For a hand-held teaching panel we need the front half of the case, 100 a year; it gets knocked about. Seen from the front, with the screen's centre as zero, the touch screen is 194 x 264 mm with corners of 4 mm radius, 17.5 thick, with 186 x 254 visible. Its back is flush with the joint to the rear half, which presses on it. The rear half has eight 3.9 mm screw holes at x ±105, y ±45.5 and ±136.5; their 3.5 mm screws reach 12 mm past the joint. Five fittings are centred on the joint along the top and bottom edges: a 16 mm keyed stop switch at (83.9, 167.5) leaning 20 degrees outward, a 12 mm reset button at (50.5, 169.9) leaning 15 degrees the other way, and at y -146 a 12 mm cable gland at x 40 with 8 mm sockets at x 8 and -18. A 16 mm power button goes through the face at (-90, 160). The switches clamp walls of 4 to 6 mm, the gland and the sockets one of 10 mm.

At 100 a year a mould isn't worth making, so I rout the half from acetal plate, which is tough and coloured right through. It is cut from the inside first, while the plate still has its flat face to lie on.

It is 23.5 mm deep: a 6 mm face and the screen's 17.5. The window leaves a ledge 4 to 5 mm wide round the screen. Outside the screen's pocket the side walls are 12 mm thick, so eight 2.8 mm holes, 14 deep, run down their middle with 4.6 mm of plastic on each side for thread-forming screws. Only the one beside the power button's pocket has less, 1.6 mm toward that pocket.

Rounded guards stand out at the corners and take the knocks before the screen does. The top right one is a sloping roof with a 4 mm wall for the stop and reset switches, and a keyway keeps the stop from turning. Each fitting on the joint gets half a round seat here. Behind the power button a pocket, open to the screen, makes room for its nut.

The part in FreeCAD (millimetres):

```python
"""Pendant front, lying on its face: the outer face is z = 0, the screen's centre x = y = 0, and x runs to the left as seen from the front."""

import math
import FreeCAD as App
import Part
from FreeCAD import Vector


class PENDANT:
    wide, high, half_t = 222, 292, 23.5
    ear, ear_r = (90, 146), 24
    blend, edge = 12, 3
    side, end = 12, 10
    window, screen = (186, 254), (194, 264)
    recess, seat, corner = 6, 4, 4
    screw_x, screw_pitch = 105, 91
    near_ear = 14
    socket_x, socket_d = 40, 12
    ports_x, port_d = (8, -18), 8
    dimple = 14


class ROOF:
    """The top right guard, seen from the front; each switch's lean, place from the ridge, and stem."""
    ridge, x0 = (66, 174), 34
    knob, reset = (20, 19, 16), (-15, -16, 12)
    wall, deep, r = 4, 11.5, (5, 12)


class POWER:
    """On the face of the top left guard, seen from the front."""
    d, bay = 16, (26, 46)


KNOB_KEY = (2.5, 1.2)  # keeps the stop knob from turning
UP = Vector(0, 0, 1)
p = PENDANT


def upright(shape):
    return [e for e in shape.Edges if e.BoundBox.ZLength > 1]


def rounded(long, wide, r, floor, x=0, y=0):
    """A room with rounded corners, open at the top."""
    box = Part.makeBox(long, wide, p.half_t, Vector(x - long / 2, y - wide / 2, floor))
    return box.makeFillet(r, upright(box))


def roof_at(x, down=0):
    """The point at x on the top right guard, seen from the front, or on a line that far inside it."""
    lean = math.radians((ROOF.knob if x > ROOF.ridge[0] else ROOF.reset)[0])
    return x, ROOF.ridge[1] - (x - ROOF.ridge[0]) * math.tan(lean) - down / math.cos(lean)


def roof_frame(switch):
    """Where a switch stands on that guard; y points out of it."""
    lean, along, _ = switch
    ridge = App.Placement(Vector(-ROOF.ridge[0], ROOF.ridge[1], 0), App.Rotation(UP, lean))
    return ridge * App.Placement(Vector(-along, 0, 0), App.Rotation())


def pendant_outline():
    """With a guard at each corner."""
    x, y = p.ear
    r, side = p.ear_r, p.wide / 2
    a = math.degrees(math.acos((side - x) / r))  # where the sides meet the ears
    meet = y - r * math.sin(math.radians(a))
    shoulders = [Vector(-k[0], k[1], 0) for k in (roof_at(ROOF.x0), roof_at(x + r))]

    def lines(*points):
        return Part.makePolygon([Vector(*q) for q in points]).Edges

    def arc(cx, cy, start, end):
        return [Part.makeCircle(r, Vector(cx, cy, 0), UP, start, end)]

    edges = lines((side, -meet), (side, meet))
    edges += arc(x, y, -a, 0)
    edges += lines((x + r, y), (x + r, y + p.near_ear))
    edges += arc(x, y + p.near_ear, 0, 180)
    edges += lines((x - r, y + p.near_ear), (x - r, y), (-ROOF.x0, y), shoulders[0],
                   (-ROOF.ridge[0], ROOF.ridge[1]), shoulders[1], (-x - r, y))
    edges += arc(-x, y, 180, 180 + a)
    edges += lines((-side, meet), (-side, -meet))
    edges += arc(-x, -y, 180 - a, 360)
    edges += lines((r - x, -y), (x - r, -y))
    edges += arc(x, -y, -180, a)
    body = Part.Face(Part.Wire(edges)).extrude(UP * p.half_t)

    for corner, radius in zip(shoulders, ROOF.r):
        middle = corner + UP * (p.half_t / 2)
        body = body.makeFillet(radius, [e for e in upright(body) if e.CenterOfMass.distanceToPoint(middle) < 1e-3])
    blends = []
    for e in upright(body):
        c = e.CenterOfMass
        if abs(abs(c.y) - p.high / 2) < 1e-4 and abs(c.x) < x or abs(abs(c.x) - side) < 1e-4:
            blends.append(e)
    return body.makeFillet(p.blend, blends)


def roof_bay():
    """Room for the nut and contacts of the stop knob and the reset button."""
    w = ROOF.wall
    x0, x1, y = ROOF.x0 + w, p.screen[0] / 2, p.high / 2 - 2 * p.end
    y0, y1 = roof_at(x0, w)[1], roof_at(x1, w)[1]
    slopes = [math.tan(math.radians(-k[0])) for k in (ROOF.reset, ROOF.knob)]
    ridge = (y1 - y0 + slopes[0] * x0 - slopes[1] * x1) / (slopes[0] - slopes[1])
    points = [(x0, y), (x1, y), (x1, y1), (ridge, y0 + slopes[0] * (ridge - x0)), (x0, y0), (x0, y)]
    wire = Part.makePolygon([Vector(-px, py, p.half_t - ROOF.deep) for px, py in points])
    bay = Part.Face(wire).extrude(UP * p.half_t)
    return bay.makeFillet(p.corner + 0.5, upright(bay))


def knob_keyway():
    r = (KNOB_KEY[0] + 0.2) / 2
    half = (ROOF.wall + 2) / 2
    low, high = -ROOF.wall / 2 - half, -ROOF.wall / 2 + half
    floor = p.half_t - ROOF.knob[2] / 2 - KNOB_KEY[1]
    slot = Part.Wire([
        Part.makeLine(Vector(r, low, floor), Vector(r, high, floor)),
        Part.makeCircle(r, Vector(0, high, floor), UP, 0, 180),
        Part.makeLine(Vector(-r, high, floor), Vector(-r, low, floor)),
        Part.makeCircle(r, Vector(0, low, floor), UP, 180, 360),
    ])
    return Part.Face(slot).extrude(UP * p.half_t).transformed(roof_frame(ROOF.knob).toMatrix())


def pendant_seats():
    """Half of each seat for a switch or socket, as its diameter and its inner and outer end."""
    top = [(k[2], *[roof_frame(k).multVec(Vector(0, y, 0)) for y in (-ROOF.wall - k[2] / 2 - 1, 1)])
           for k in (ROOF.knob, ROOF.reset)]
    low = [(d, Vector(-x, p.end + d / 2 + 1 - p.high / 2, 0), Vector(-x, -p.high / 2 - 1, 0))
           for d, x in [(p.socket_d, p.socket_x)] + [(p.port_d, x) for x in p.ports_x]]
    return top + low


def power_bay():
    """Room for the power button's nut, open to the screen."""
    wide, long = POWER.bay
    x, y = p.ear[0], p.ear[1] + p.near_ear
    return rounded(wide, long, p.corner + 0.5, p.recess, x - 1, y + (wide - long) / 2)


# A tray with its outer face on z = 0; the halves meet at half_t.
front = pendant_outline()
front = front.makeChamfer(p.edge, [e for e in front.Edges if e.CenterOfMass.z < 1e-3])

cuts = [
    rounded(p.wide - 2 * p.side, p.high - 2 * p.end, p.corner, p.recess + p.seat),
    rounded(p.screen[0] + 0.4, p.screen[1] + 0.4, p.corner, p.recess),
    rounded(*p.window, p.corner, 0),
    roof_bay(),
    power_bay(),
    knob_keyway(),
]
for d, a, b in pendant_seats():
    axis = b - a
    seat = Part.makeCylinder(d / 2, axis.Length)
    seat.Placement = App.Placement(a + UP * p.half_t, App.Rotation(UP, axis.cross(UP), axis, "ZXY"))
    cuts.append(seat)

# Dimples
for s in (1, -1):
    cuts.append(Part.makeCone(p.dimple / 2, 0, p.dimple / 2, Vector(s * p.ear[0], -p.ear[1] - 3, 0)))

# Screw holes
for s in (1, -1):
    for k in range(4):
        cuts.append(Part.makeCylinder(2.8 / 2, 14, Vector(s * p.screw_x, (k - 1.5) * p.screw_pitch, p.half_t), -UP))

# Power button, through to its bay
cuts.append(Part.makeCylinder((POWER.d + 0.5) / 2, p.half_t, Vector(p.ear[0], p.ear[1] + p.near_ear, 0)))

for tool in cuts:
    front = front.cut(tool)

result = front.removeSplitter()
Part.show(result)
```
